When a robot joint loses power, this part drops 4 mm and stops a spinning four-spoked star, whose clutch then slips and loads it with about 90 N sideways after a sharp blow. Heights count from the plate below: a hardened guide with a 6 mm bore runs from −8.4 to 1.6 mm, the spokes lie between 3.5 and 5.5 mm and reach to 3.6 mm from the guide's axis, and a circuit board starts at 10 mm. A solenoid's plunger, with an M2 stud 3 mm long, joins it from above with its face at 9.6 mm when drawn up; the star must then turn freely, and 15,000 are needed a year.

The spokes end 3.6 mm from the guide's axis, so a 6 mm stem alone would miss them. The part therefore has two diameters: a stem that slides in the guide, and an 11 mm catch above it that overlaps the spokes by 1.9 mm.

Drawn up, the catch starts at 6.2 mm, 0.7 above the spokes; dropped, it covers them from 2.2 to 5.6 mm. The stem is ground to 5.97 mm for a free fall without tilt. It keeps 6 mm in the guide when up and fills it when down, just as the blow comes. The load acts 2.9 mm above the guide: 90 × 2.9 / 20.9 mm³ = 12 MPa, which leaves plenty for the shock.

It is turned from 42CrMo4 and hardened, since the catch's side is struck at every stop. A 0.5 mm fillet joins stem and catch. The M2 thread for the plunger is tapped before hardening.

CAD program (build123d, mm):

```python
"""Large brake pin."""

import math
from build123d import *

class Sizes:
    """A named set of sizes."""

    def __init__(self, **sizes):
        self.__dict__.update(sizes)


SHOULDER_OFFSET = 137.8
WRIST_2_OFFSET = 99.7
SEAM_GAP = 0.8  # between a lip and the housing that turns beside it
LEAD_IN = 0.3
SINK_ROOM = 1  # beside a band, where the seam screws' countersink runs out
PITCH = {2: 0.4, 2.5: 0.45, 3: 0.5, 4: 0.7, 6: 1, 8: 1.25}
LARGE_SEAM = Sizes(name="Large", r=58, lip=12.5, band=9.5, bore=107, play=0.1, screw=4, screw_z=7.6, length=10, count=12)
ELBOW_SEAM = Sizes(name="Forearm", r=44, lip=12.5, band=9.5, bore=79, play=0.08, screw=4, screw_z=7.6, length=10, count=10)
SMALL_SEAM = Sizes(name="Small", r=38, lip=9.5, band=7, bore=68, play=0.08, screw=2.5, screw_z=5.4, length=8, count=12)
for seam in (LARGE_SEAM, ELBOW_SEAM, SMALL_SEAM):
    seam.seat = seam.band + SINK_ROOM
    seam.seat_z = seam.lip - seam.seat  # below the band's seat the lip keeps the link's full diameter
LARGE = Sizes(
    name="Large", seam=LARGE_SEAM, out=62, crotch=5, blend=30, rim=40.5, slant=19, wall=2.8,
    crown=69, crown_tilt=5, crown_flat=(-30, 42, 38),  # flat of the cap: back, front, half width
    gear=Sizes(size=25, d=110, seat=-24, ring=23, circle=102, count=12, screw=4, screw_length=30, race=92, face=-58,
               spline_d=85, spline=10, out_circle=75, hat=63.5, cam=10, torque=(140, 204), grams=(620, 640, 180)),
    motor=Sizes(d=85, stack=17, winding=5.5, bore=63, rim=2.2, hub=51, torque=1.8, amps=11.8, grams=(405, 204)),
    bearing=Sizes(name="6805", bore=25, d=37, w=7, split=29, spring=2),  # sealed on both sides
    # The clutch slips at 2.3 N m, and at 1.5 if greasy (friction 0.15 and 0.1); arm and payload put 1.1 on the shaft.
    brake=Sizes(seat=30, d=40, t=2, spring=(0.7, 1, 1.7), newtons=470, clip=(1.5, 28.6, 3.5, 5), stem=6, catch=11, guide=(10, 10)),
    seal=(102, 111, 5), nose_seal=(22, 28, 4), pocket=(82.5, 8), axle=(18, 15), sleeve=(92, 15), pilot=2, plate_t=6.5,
    cap_screws=[(48.5, 45, 18), (48.5, -45, 18), (48.5, 135, 10), (48.5, -135, 10)],  # radius, angle, length of the post
    post_r=48.5, post_angles=(45, -45, 135, -135), pin_r=31, pin_angle=180, wheel_d=42, magnet_d=34, track_r=13.5, notch=42, hub=24,
    socket_r=35, sockets=dict(J1=266, J2=246, J3=72, J4=91, J5=290, J6=112), bundle=3.7,
    loop_z=60, tails=dict(axle=(55, 62), port=(62, 80), outlet=(55, 62), motor=112), leads=("AWG16", 11.6),
    rated=125, peak=150)  # rated: 1.77 N m of the motor through a gear of 70% efficiency; peak: the drive's limit, 13.9 A
SMALL = Sizes(
    name="Small", seam=SMALL_SEAM, out=48, crotch=4, blend=20, rim=26, slant=22, wall=2.5,
    crown=54, crown_tilt=2, crown_flat=(-24, 28, 27),
    gear=Sizes(size=14, d=70, seat=-21.5, ring=15, circle=64, count=8, screw=3, screw_length=20, race=56, face=-45,
               spline_d=50, spline=7, out_circle=44, hat=35.6, cam=6, torque=(14, 36), grams=(190, 165, 30)),
    motor=Sizes(d=50, stack=14, winding=4, bore=35, rim=1.6, hub=26, torque=0.42, amps=4.4, grams=(122, 68)),
    bearing=Sizes(name="6803", bore=17, d=26, w=5, split=19.8, spring=1.4),  # sealed on both sides
    # The clutch slips at 0.4 N m, and at 0.26 if greasy; hand and payload put 0.14 on the shaft.
    brake=Sizes(seat=20, d=27, t=1.5, spring=(0.4, 0.6, 1), newtons=120, clip=(1.2, 19, 2.6, 4), stem=4, catch=9, guide=(7, 8)),
    seal=(64, 71, 4), nose_seal=(15, 21, 3), pocket=(50, 6.5), axle=(12, 9), sleeve=(56, 10), pilot=1.5, plate_t=5,
    cap_screws=[(29.5, 45, 12), (29.5, -45, 12), (22, 180, 12)],
    post_r=29.5, post_angles=(45, -45, 180), pin_r=20.5, pin_angle=132, wheel_d=28, magnet_d=29, track_r=11.25, notch=24, hub=14,
    socket_r=23, sockets=dict(J1=250, J2=225, J3=72, J4=98, J5=286, J6=203), bundle=2.5,
    loop_z=47, tails=dict(axle=(32, 36), port=(42, 55), outlet=(36, 36), motor=75), leads=("AWG22", 2.1),
    rated=14, peak=28)  # rated: the gear's limit for the average; peak: the drive's limit, 4.2 A
STACK_Z = -10.5  # stator's shoulder
LINING_T = 0.5
CLIP_LIFT = 0.5
PIN_PLAY, GUIDE_PROUD, CATCH_Z = 0.03, 1.6, (6.2, 9.6)  # the pin lifted, over the end plate
PIN_STUD = 3
PIN_STROKE = 4
BOARD_POST, PLATE_POST, BOARD_T, HEAT_PLATE_T = 10, 6, 1.6, 2
SENSOR_GAP = 1.6
MAGNET_GAP = 1.4
LARGE.port = SHOULDER_OFFSET - LARGE.out - SEAM_GAP
SMALL.port = WRIST_2_OFFSET - SMALL.out - SEAM_GAP
LARGE.pad, SMALL.pad = (33.5, 14, 24), (19.3, 7.4, 15)  # thermal pad over the bridge: x, length, width
for m in (LARGE, SMALL):
    m.r = m.seam.r
    m.flange_z = -m.out - SEAM_GAP - m.seam.lip
    m.floor_z = m.flange_z + m.pocket[1]
    m.web_z = STACK_Z - m.motor.winding - 1
    m.rear_z = m.sleeve[1] - m.pilot
    m.plate_z = m.sleeve[1] + m.plate_t
    m.plate_r = m.post_r + 4
    m.clip_z = m.plate_z + CLIP_LIFT
    m.spring_z = m.clip_z + m.brake.clip[0]
    m.star_z = m.spring_z + m.brake.spring[1] + LINING_T
    m.board_z = m.plate_z + BOARD_POST
    m.heat_z = m.board_z + BOARD_T + PLATE_POST
    m.heat_top = m.heat_z + HEAT_PLATE_T
    m.shaft_top = m.board_z - SENSOR_GAP
    m.magnet_z = m.board_z + BOARD_T + MAGNET_GAP
    m.nose_z = m.gear.face - m.nose_seal[2]
    m.tie_x = (0, m.notch + 6.5)
    m.wire_x = m.notch + 4.5
    m.lead_z = STACK_Z + m.motor.stack + m.motor.winding / 2 + 0.5
    m.plate_angles = (90, -90)
UP = (Align.CENTER, Align.CENTER, Align.MIN)


def contour(profile):
    """A turned profile as (diameter, z, arc radius). Its corners are (d, z), (d, z, chamfer) or (d, z, 0, radius of the arc that ends there)."""
    points = []
    for k, (d, z, *more) in enumerate(profile):
        if more and more[0]:
            for other in (profile[k - 1], profile[(k + 1) % len(profile)]):
                step = more[0] / math.hypot((other[0] - d) / 2, other[1] - z)
                points.append((d + (other[0] - d) * step, z + (other[1] - z) * step, 0))
        else:
            points.append((d, z, more[1] if len(more) > 1 else 0))
    return points


def half_section(profile, plane=Plane.XZ):
    """The sketch that is revolved to give a turned piece."""
    points = contour(profile)
    with BuildSketch(plane, mode=Mode.PRIVATE) as sketch:
        with BuildLine():
            for (d0, z0, _), (d1, z1, radius) in zip(points, points[1:] + points[:1]):
                if radius:
                    RadiusArc((d0 / 2, z0), (d1 / 2, z1), radius)
                else:
                    Line((d0 / 2, z0), (d1 / 2, z1))
        make_face()
    return sketch.sketch


def tapped_holes(threads):
    """Threads at their major diameter, each with the tap drill's run-on below it."""
    with BuildPart(mode=Mode.PRIVATE) as holes:
        for mouth, way, d, depth in threads:
            with Locations(Plane(mouth, z_dir=way)):
                Cylinder(d / 2, depth, align=UP)
                Cylinder((d - PITCH[d]) / 2, depth + 2 * PITCH[d], align=UP)
    return holes.part


def brake_stem(m):
    """Its ground length as (diameter, from, to); dropped, it fills its guide."""
    return m.brake.stem - PIN_PLAY, GUIDE_PROUD - m.brake.guide[1] + PIN_STROKE, CATCH_Z[0] - 0.5


def brake_pin_profile(m, grinding=0):
    """Guide stem and catch, lifted; z = 0 is the end plate's top."""
    (stem, tip, neck), (low, top) = brake_stem(m), CATCH_Z
    return [(0, tip), (stem + grinding, tip, LEAD_IN), (stem + grinding, neck), (stem + grinding + 1, low, 0, 0.5),
            (m.brake.catch, low, LEAD_IN), (m.brake.catch, top), (0, top)]


def brake_pin_threads():
    return [((0, 0, CATCH_Z[1]), (0, 0, -1), 2, PIN_STUD + 0.6)]


m = LARGE

with BuildPart() as pin:
    revolve(half_section(brake_pin_profile(m)), Axis.Z)
    add(tapped_holes(brake_pin_threads()), mode=Mode.SUBTRACT)

result = pin.part
```
